- Ends the waist's travel on a welding robot, both ways. It may be scrapped after a full-speed overrun.
- Datum: waist axis, z up from the floor, this part at −x.
- Moving dog: 40 wide, at radius 150, z 216 to 260. It must be met 156.5° either side of straight ahead.
- Two buffers, 45 × 30 high with M8 studs, at z 236 and square to the dog. Each takes about 150 J.
- Base: seat at z 154, which may be recessed 4 to this part's outline; M12 threads at x −222 and −200, y ±12.5.
- Keep clear of the turning ring, radius 123, and the turret's underside, z 260.
- A 6 mm zero pin comes down at (−148, 0).
- Overrun: 370 J. The drive alone can push with 2,450 N m and must not fold the part.
- 200 a year.

The buffer takes about 150 of 370 J, so steel must absorb the rest by bending. S355 is chosen because it stretches far before it breaks. The block is milled from solid.

Its nose is a wedge with flanks at 23.5° to the centre line, so each buffer meets the dog squarely. An 11 mm slit parts the nose from the screwed block, and two side pockets leave it on a web 15 thick and 43 deep.

The web narrows at its front, so about 39 of its 43 count: its plastic moment is 39 × 15² ÷ 4 × 335 MPa = 735 N m. With the buffer 46 above the web's lower round, and its push 23.5° off square, the web folds at about 17 kN. The drive alone gives 2,450 ÷ 0.15 = 16.3 kN.

The nose's back has a radius of 20, so it passes under the turret as it leans. The reamed zero hole is in the nose: if the pin no longer enters, the stop is bent. That thin margin and the web's energy are still to be tested.

The model, in CadQuery:

```python
"""Waist stop."""

import math
import cadquery as cq

PITCH = {3: 0.5, 4: 0.7, 5: 0.8, 6: 1, 8: 1.25, 10: 1.5, 12: 1.75, 14: 2}
CLEARANCE = {3: 3.4, 4: 4.5, 5: 5.5, 6: 6.6, 8: 9, 10: 11, 12: 13.5, 14: 15.5}
COUNTERBORE = {3: 6, 4: 8, 5: 9.5, 6: 11, 8: 14, 10: 18, 12: 20}
ZERO_PIN = 6
WAIST_BUFFER_HEIGHT, WAIST_BUFFER_STUD = 30, 8  # the stud is as long as it is thick
BUFFER_GAP = 1.5
WAIST_RANGE = 155

STOP_SEAT, STOP_REAR, STOP_HALF = 154, -244, 26
STOP_SPOTS = [(u, v) for u in (-222, -200) for v in (-12.5, 12.5)]
STOP_SCREW, STOP_GRIP, STOP_ROUND = 12, 23, 5
DOG_RADIUS, DOG_HALF, WAIST_BUFFER_Z, WAIST_ZERO = 150, 20, 236, (-148, 0)
WAIST_BUFFERS = [
    cq.Location((0, 0, 0), (0, 0, 1), side * (WAIST_RANGE + BUFFER_GAP))
    * cq.Location((DOG_RADIUS, side * (DOG_HALF + WAIST_BUFFER_HEIGHT), WAIST_BUFFER_Z), (1, 0, 0), side * 90)
    for side in (1, -1)
]
WEDGE_ANGLE, WEDGE_TIP = math.radians(180 - WAIST_RANGE - BUFFER_GAP), 6
STOP_CHEEK = (WAIST_BUFFERS[0] * cq.Location((28.5, 0, -STOP_ROUND))).toTuple()[0][:2]
WAIST_STOP_TOP, NOSE_REAR = 240, -188
MARK_LENGTH, MARK_WIDTH, MARK_TOP = 12, 16, 258  # a tab to sight the waist's zero by, as high as the nose
WEB_THICK, WEB_FOOT, WEB_TOP, WEB_ROUND, SLIT_WIDTH, NOSE_ROUND = 15, 180, 213, 10, 11, 20
NOSE_TIP = WEDGE_TIP - (DOG_HALF + WAIST_BUFFER_HEIGHT + WEDGE_TIP) / math.sin(WEDGE_ANGLE)
SLIT_MIDDLE = NOSE_REAR + SLIT_WIDTH / 2

# The wedge, from the centres of its corner rounds
stop = (
    cq.Workplane(origin=(0, 0, STOP_SEAT))
    .polyline([
        (-(DOG_HALF + WAIST_BUFFER_HEIGHT + STOP_ROUND) / math.sin(WEDGE_ANGLE), 0),
        STOP_CHEEK,
        (STOP_REAR + STOP_ROUND, STOP_HALF - STOP_ROUND),
        (STOP_REAR + STOP_ROUND, STOP_ROUND - STOP_HALF),
        (STOP_CHEEK[0], -STOP_CHEEK[1]),
    ])
    .close()
    .offset2D(STOP_ROUND, "intersection")
    .extrude(MARK_TOP - STOP_SEAT)
    .edges("|Z and (not >X)").fillet(STOP_ROUND)
    .edges("|Z and >X").fillet(WEDGE_TIP)
)

# The low rear, with its tab
rear = (
    cq.Workplane(origin=((STOP_REAR + NOSE_REAR) / 2, 0, WAIST_STOP_TOP))
    .rect(NOSE_REAR - STOP_REAR, 4 * STOP_HALF)
    .extrude(MARK_TOP - WAIST_STOP_TOP)
)
mark = (
    cq.Workplane(origin=(STOP_REAR + MARK_LENGTH / 2, 0, WAIST_STOP_TOP))
    .rect(MARK_LENGTH, MARK_WIDTH)
    .extrude(MARK_TOP - WAIST_STOP_TOP)
    .edges("|Z").fillet(2)
)
stop = stop.cut(rear).union(mark)

# Screws of the stop block, and the waist's zero pin: reamed, with its drill 1 deeper
stop = (
    stop.copyWorkplane(cq.Workplane(origin=(0, 0, WAIST_STOP_TOP)))
    .pushPoints(STOP_SPOTS)
    .cboreHole(CLEARANCE[STOP_SCREW], COUNTERBORE[STOP_SCREW], WAIST_STOP_TOP - STOP_SEAT - STOP_GRIP)
    .copyWorkplane(cq.Workplane(origin=(0, 0, MARK_TOP)))
    .pushPoints([WAIST_ZERO])
    .cboreHole(ZERO_PIN - 0.2, ZERO_PIN, 10, 11)
)

# The slit behind the nose, and the nose's round
slit = (
    cq.Workplane("XZ")
    .moveTo(NOSE_REAR, MARK_TOP)
    .lineTo(NOSE_REAR, WEB_FOOT + SLIT_WIDTH / 2)
    .threePointArc((SLIT_MIDDLE, WEB_FOOT), (NOSE_REAR + SLIT_WIDTH, WEB_FOOT + SLIT_WIDTH / 2))
    .lineTo(NOSE_REAR + SLIT_WIDTH, MARK_TOP - NOSE_ROUND)
    .tangentArcPoint((NOSE_REAR + SLIT_WIDTH + NOSE_ROUND, MARK_TOP), relative=False)
    .close()
    .extrude(STOP_HALF, both=True)
)
stop = stop.cut(slit)

# Pockets on both sides of the web
web_side = STOP_HALF + WEB_ROUND
for side in (1, -1):
    pocket = (
        cq.Workplane("YZ", origin=(SLIT_MIDDLE, side * (WEB_THICK / 2 + web_side) / 2, (WEB_FOOT + WEB_TOP) / 2))
        .rect(web_side - WEB_THICK / 2, WEB_TOP - WEB_FOOT)
        .extrude(NOSE_TIP - SLIT_MIDDLE)
        .edges("|X").fillet(WEB_ROUND)
    )
    stop = stop.cut(pocket)

# Threads of the buffers, each with its tapping drill
pitch = PITCH[WAIST_BUFFER_STUD]
thread_depth = 1.25 * WAIST_BUFFER_STUD
for frame in WAIST_BUFFERS:
    stop = (
        stop.copyWorkplane(cq.Workplane(cq.Plane(frame)))
        .cboreHole(round(WAIST_BUFFER_STUD - pitch + 0.01, 1), WAIST_BUFFER_STUD, thread_depth, thread_depth + 2.5 * pitch)
    )

result = stop
```
